- Carries a floor robot's left drive wheel with its motor and gears, and swings 28° to follow the floor.
- Datum: pivot axis; x to the axle, y up, z outboard from the motor's face.
- Motor: can 32 mm across, inboard of z 0, tail to z -25.5; M2 screws at y ±8.5.
- Gear pins, 2 mm: x 17 and 35.6. Gears reach 15.8 mm from their axes, from z 2.3 outward.
- Axle: x 56, in a 16 × 5 ball bearing, z -9.5 to -4.5.
- A cover closes the gears at z 9 and carries the outer pivot.
- Chassis saddle: 35.8 mm bore round the pivot, z -26.6 to -24.2.
- Spring: 19 N toward the axle, hooked at x -10.3, y 22.8, z 6.3.
- Wheel: 70 × 21 mm, 11 N at z -11.5; axle torque 0.6 N m at most.
- Dust and hair indoors; 300,000 a year.

The motor sits on the pivot, so I let its housing be the bearing. A cup round the can ends in a 35.4 mm journal, which leaves 0.2 mm all round in the saddle. The rest is a tray with 1.6 mm walls that wraps the gears like a belt, open toward the cover.

PC-ABS, injection moulded, holds the gear centres and stands knocks. The mould parts at the motor's face: cup and bearing boss draw inboard, the tray outboard. The boss has a 2 mm wall and a shoulder at z -4.5 that stops the bearing.

The spring hooks on a 4 mm peg on a lug that is braced against the cup. The hook pulls 3.7 mm from the peg's root, so the stress is 19 × 3.7 / 6.3 = 11 MPa, low enough for a load that never rests. Three ears outside the tray take the cover's screws, clear of the gears.

The part in CadQuery (millimetres):

```python
"""Left arm."""

from math import acos, asin, atan2, copysign, cos, degrees, hypot, radians, sin, tan
import cadquery as cq


def step(start, length, angle):
    return start[0] + length * cos(radians(angle)), start[1] + length * sin(radians(angle))


CASE_WALL = 1.6
DRAFT, STEEP = 1, 0.6  # degrees of draft: at the second gear's pin; on the tray's walls, the peg and the screw holes
SMALL_BOSS = 4.8
SMALL_PILOT = 1.75
PINION, FIRST, FIRST_PINION, SECOND, SECOND_PINION = (0.5, 12), (0.5, 56), (0.6, 13), (0.6, 49), (0.8, 13)
AXLE_GEAR = (0.8, 38)


def centres(a, b):
    return a[0] * (a[1] + b[1]) / 2


WHEEL_R = 35
FIRST_AT = centres(PINION, FIRST)
SECOND_AT = FIRST_AT + centres(FIRST_PINION, SECOND)
ARM = SECOND_AT + centres(SECOND_PINION, AXLE_GEAR)
ARM_X = 128
PIVOT_Z = 44
ARM_SLOPE = degrees(asin((PIVOT_Z - WHEEL_R) / ARM))
ARM_CIRCLES = [(0, 0, 12.3), (FIRST_AT, 0, 17), (ARM, 0, 18.5), (FIRST_AT, 0, 17)]
ARM_SPLIT = 9
ARM_SCREWS = [(2, -16.4), (46, -21), (46, 21)]
FIRST_Z = 2.3
SECOND_Z = 5.6
MOTOR_D = 32
MOTOR_HOLES = [(0, 8.5), (0, -8.5)]
JOURNAL_D = 35.4
AXLE_BEARING_Z = -9.5
LUG_R, LUG_LEAN, LUG_ROOT, LUG_TIP, LUG_FACES, PEG_D = 25, 15, 6, 3.2, (-1.4, 2.6), 4
SPRING_X = 134.3


def belt(circles, z=0, grow=0):
    """The outline of a belt round circles (x, y, r), taken anticlockwise."""
    circles = [(x, y, r + grow) for x, y, r in circles]
    pairs = list(zip(circles, [*circles[1:], circles[0]]))
    normals = [degrees(atan2(b[1] - a[1], b[0] - a[0]) - acos((a[2] - b[2]) / hypot(b[0] - a[0], b[1] - a[1]))) for a, b in pairs]
    sketch = cq.Workplane("XY", origin=(0, 0, z)).moveTo(*step(circles[-1], circles[-1][2], normals[-1]))
    for k, a in enumerate(circles):
        middle = normals[k - 1] + (normals[k] - normals[k - 1]) % 360 / 2
        sketch = sketch.lineTo(*step(a, a[2], normals[k - 1]))
        sketch = sketch.threePointArc(step(a, a[2], middle), step(a, a[2], normals[k]))
    return sketch.close()


def drafted(circles, z0, z1, grow=0):
    """A belt's prism from z0 to z1 that narrows on the way."""
    inset = abs(z1 - z0) * tan(radians(STEEP))
    ends = [belt(circles, z0, grow).val(), belt(circles, z1, grow - inset).val()]
    return cq.Workplane(obj=cq.Solid.makeLoft(ends, True))


def turned(section, x=0):
    """Revolves a section's corners (r, z) about the upright through x."""
    return cq.Workplane("XZ", origin=(x, 0, 0)).polyline(section).close().revolve(360, (0, 0, 0), (0, 1, 0))


def discs(d, spots, z0, z1, taper=0):
    return cq.Workplane("XY", origin=(0, 0, z0)).pushPoints(spots).circle(d / 2).extrude(z1 - z0, taper=taper)


GEAR_PINS = [(FIRST_AT, 0), (SECOND_AT, 0)]
LUG_IN_ARM = step((0, 0), LUG_R, 90 + LUG_LEAN + ARM_SLOPE)


def arm_ears():
    """Tabs that reach from screw places in to a housing's wall."""
    r = (SMALL_BOSS + 0.4) / 2
    return [[(x, y, r), (x, y - copysign(3, y), r)] for x, y in ARM_SCREWS]


def make_left_arm():
    shoulder, cup, lug = AXLE_BEARING_Z + 5, -24, [(0, 0, LUG_ROOT), (*LUG_IN_ARM, LUG_TIP)]
    part = drafted(ARM_CIRCLES, 0, ARM_SPLIT)
    for ear in arm_ears():
        part = part.union(drafted(ear, 0, ARM_SPLIT))

    # the spring's lug, braced on the motor cup
    part = part.union(belt(lug).extrude(LUG_FACES[1]))
    part = part.union(belt(lug).extrude(LUG_FACES[0]).cut(discs(MOTOR_D + 2, [(0, 0)], 0, LUG_FACES[0])))
    part = part.cut(drafted(ARM_CIRCLES, ARM_SPLIT, CASE_WALL, -CASE_WALL))

    # motor cup
    part = part.union(turned([
        (0, CASE_WALL), (18.5, CASE_WALL), (18.5, 0), (18.25, cup),
        (JOURNAL_D / 2 + 0.03, cup), (JOURNAL_D / 2 - 0.03, cup - 2.4),
        (16.5, cup - 2.4), (16.25, 0), (0, 0),
    ]))

    # 688 bearing
    part = part.union(turned([(0, 0), (10.1, 0), (10, AXLE_BEARING_Z), (0, AXLE_BEARING_Z)], ARM))
    part = part.cut(turned([
        (0, AXLE_BEARING_Z), (8.3, AXLE_BEARING_Z), (8.01, AXLE_BEARING_Z + 0.3),
        (7.96, shoulder), (7.1, shoulder), (7, CASE_WALL), (0, CASE_WALL),
    ], ARM))

    part = (
        part.union(discs(PEG_D, [LUG_IN_ARM], LUG_FACES[1], SPRING_X - ARM_X + 3.5, STEEP))
        .union(discs(5, GEAR_PINS[:1], CASE_WALL, FIRST_Z - 0.15))
        .union(discs(4.6, GEAR_PINS[1:], CASE_WALL, SECOND_Z - 0.15, DRAFT))
        .cut(discs(1.98, GEAR_PINS, 0, SECOND_Z))
        .cut(discs(2.3, GEAR_PINS[1:], 0, 2.5, DRAFT))
        .cut(discs(6.6, [(0, 0)], 0, CASE_WALL))
        .cut(discs(2.3, MOTOR_HOLES, 0, CASE_WALL))
    )

    # Cored holes for tapping screws.
    mouth = cq.Plane(origin=(0, 0, ARM_SPLIT), xDir=(1, 0, 0), normal=(0, 0, -1))
    pilots = (
        cq.Workplane(mouth)
        .pushPoints([(x, -y) for x, y in ARM_SCREWS])
        .circle((SMALL_PILOT + 0.06) / 2)
        .extrude(ARM_SPLIT, taper=STEEP)
    )
    return part.cut(pilots)


result = make_left_arm()
```
